A toy's gearbox needs a lid that closes the case, steadies the upper shaft ends and holds the motor down. Origin on the spindle's axis in the case's top plane, z up, in mm.
- Case: x -33.3 to 17.2, y -10.4 to 28.4, less the corner where x is below -17.6 and y below 4.7. Posts with 2.15 pilot holes at x, y = -13.6, 1.4; 13, -6.2; -0.6, 24.4.
- Spindle: 2 mm steel, turns at 318 rpm, ends at z -1; its gear's hub ends at z -7.7. Side load up to 7 N at stall.
- Two fixed 2 mm pins at x 7.07, y 7.07 and 16.57 end at z -0.9. The gears on them end at z -7.5 and -4.5 and must not climb.
- The second pin's gear has a disc of 14 diameter from z -7.2 to -4.9.
- Motor: 20 wide, axis along x at y 16.57, front face at x -6.4, upper flat at z 4.3. Its solder tags rise at x -29.4 and must stay accessible.
- 100,000 a year.

One shaft turns in this lid, so I mould it in acetal, which runs on greased steel without a separate bush.

Three bosses hang from a 1.5 mm plate. The spindle's has a running bore of 2.2 mm; the two for the fixed pins have 2.05 mm, just enough to slip on. Each boss ends 0.2 to 0.3 mm above its gear and so keeps it down. The first pin's boss is only 4 mm across: the neighbouring disc reaches within 9.5 - 7 = 2.5 mm of that pin, and this leaves 0.5 mm.

The motor stands above the case's top, so a hood rises over it. Its ceiling lies on the motor's flat at z = 4.3 mm, and its front wall keeps the motor from sliding toward the gears. The lid stops at x = -25 mm, which leaves the tags in the open for soldering.

Three 2.6 mm tapping screws hold it, spread round the gears.

The part in CadQuery (millimetres):

```python
"""Gearbox lid. Here z counts from the floor under the toy, so the case's top plane, the brief's z = 0, lies at z = 47.5."""

from math import cos, radians, sin, tan
import cadquery as cq

DRAFT = 1
CORE_DRAFT = 0.6
THIN = 1.5  # the wall of small pieces
PLAY = 0.1
SCREW_D = 2.6
SCREW_PLAY = 0.25
SHAFT_D = 2
RUN_D = 2.2
MODULE = 0.5
PINION_TEETH = 10
MIDDLE_TEETH = 28
OUTPUT_TEETH = 30
MIDDLE_WAY, CROWN_WAY = radians(45), radians(90)
MIDDLE_AT = cq.Vector(cos(MIDDLE_WAY), sin(MIDDLE_WAY)) * (MODULE * (PINION_TEETH + OUTPUT_TEETH) / 2)
CROWN_AT = MIDDLE_AT + cq.Vector(cos(CROWN_WAY), sin(CROWN_WAY)) * (MODULE * (PINION_TEETH + MIDDLE_TEETH) / 2)
MOTOR_Z = 44.3
LID_Z = 47.5
GEAR_HUB_D = 4.2
GEAR_TOP = 43
OUTPUT_TOP = 39.8
MIDDLE_TOP, PIN_BOSS_D = 40, 4  # the middle gear ends under the crown's disc, and a slim boss of the lid holds it down
MOTOR_D = 20
MOTOR_FLATS = 15
MOTOR_X = CROWN_AT.x - 13.5
LID_SCREWS = [(-13.6, 1.4), (13, -6.2), (-0.6, 24.4)]
LID_END = -25


def outline(z, by=0):
    """The case's outline at z, moved inward. It runs a little past the lid's end."""
    left, right = -17.6 + by, 17.2 - by
    front, step, back = -10.4 + by, 4.7 + by, 28.4 - by
    return (
        cq.Workplane("XY", origin=(0, 0, z))
        .moveTo(left, 4.7 - 0.6)
        .lineTo(left, -10.4 + 9)
        .tangentArcPoint((-17.6 + 9, front), relative=False)
        .lineTo(17.2 - 5, front)
        .tangentArcPoint((right, -10.4 + 5), relative=False)
        .lineTo(right, 28.4 - 8)
        .tangentArcPoint((17.2 - 8, back), relative=False)
        .lineTo(LID_END - 1, back)
        .lineTo(LID_END - 1, step)
        .lineTo(-17.6 - 0.6, step)
        .tangentArcPoint((left, 4.7 - 0.6), relative=False)
        .close()
        .val()
    )


HOOD_W, HOOD_H = MOTOR_X - LID_END + 1, MOTOR_D + 2 * PLAY
HOOD_X = (MOTOR_X + LID_END - 1) / 2 + PLAY
HOOD_TOP = MOTOR_Z + MOTOR_FLATS / 2

plate = cq.Solid.makeLoft([outline(LID_Z), outline(LID_Z + THIN, THIN * tan(radians(DRAFT)))], True)
hood = (
    cq.Workplane("XY", origin=(HOOD_X, CROWN_AT.y, LID_Z + 1))
    .rect(HOOD_W + 2 * THIN, HOOD_H + 2 * THIN)
    .extrude(HOOD_TOP + THIN - LID_Z - 1, taper=DRAFT)
)

# the hollow is widest at its mouth
hollow_depth = HOOD_TOP - LID_Z + 1
widening = 2 * hollow_depth * tan(radians(DRAFT))
hollow = (
    cq.Workplane("XY", origin=(HOOD_X, CROWN_AT.y, LID_Z - 1))
    .rect(HOOD_W + widening, HOOD_H + widening)
    .extrude(hollow_depth, taper=DRAFT)
)

lid = (
    cq.Workplane(obj=plate)
    .union(hood)
    .cut(hollow)
    .cut(cq.Workplane("XY", origin=(LID_END - 10, 10, 50)).box(20, 60, 20))  # the motor's tags stay in the open
)

seats = [
    (cq.Vector(), OUTPUT_TOP + 0.3, GEAR_HUB_D + 0.2, RUN_D),
    (MIDDLE_AT, MIDDLE_TOP + 2 * PLAY, PIN_BOSS_D, SHAFT_D + PLAY / 2),
    (CROWN_AT, GEAR_TOP + 2 * PLAY, PIN_BOSS_D, SHAFT_D + PLAY / 2),
]
for at, bottom, boss, d in seats:
    mouth = cq.Vector(at.x, at.y, bottom)
    length = LID_Z - bottom
    lead_in = (d + 0.7) / 2
    lid = (
        lid.union(cq.Workplane(obj=cq.Solid.makeCone(boss / 2, boss / 2 + length * tan(radians(CORE_DRAFT)), length, mouth)))
        # Seats for shafts go without draft.
        .cut(cq.Workplane(obj=cq.Solid.makeCylinder(d / 2, length - 0.6, mouth)))
        .cut(cq.Workplane(obj=cq.Solid.makeCone(lead_in, lead_in - 0.7 * tan(radians(35)), 0.7, mouth)))
    )

screws = (
    cq.Workplane("XY", origin=(0, 0, LID_Z))
    .pushPoints(LID_SCREWS)
    .circle((SCREW_D + SCREW_PLAY) / 2)
    .extrude(THIN)
)

result = lid.cut(screws)
```
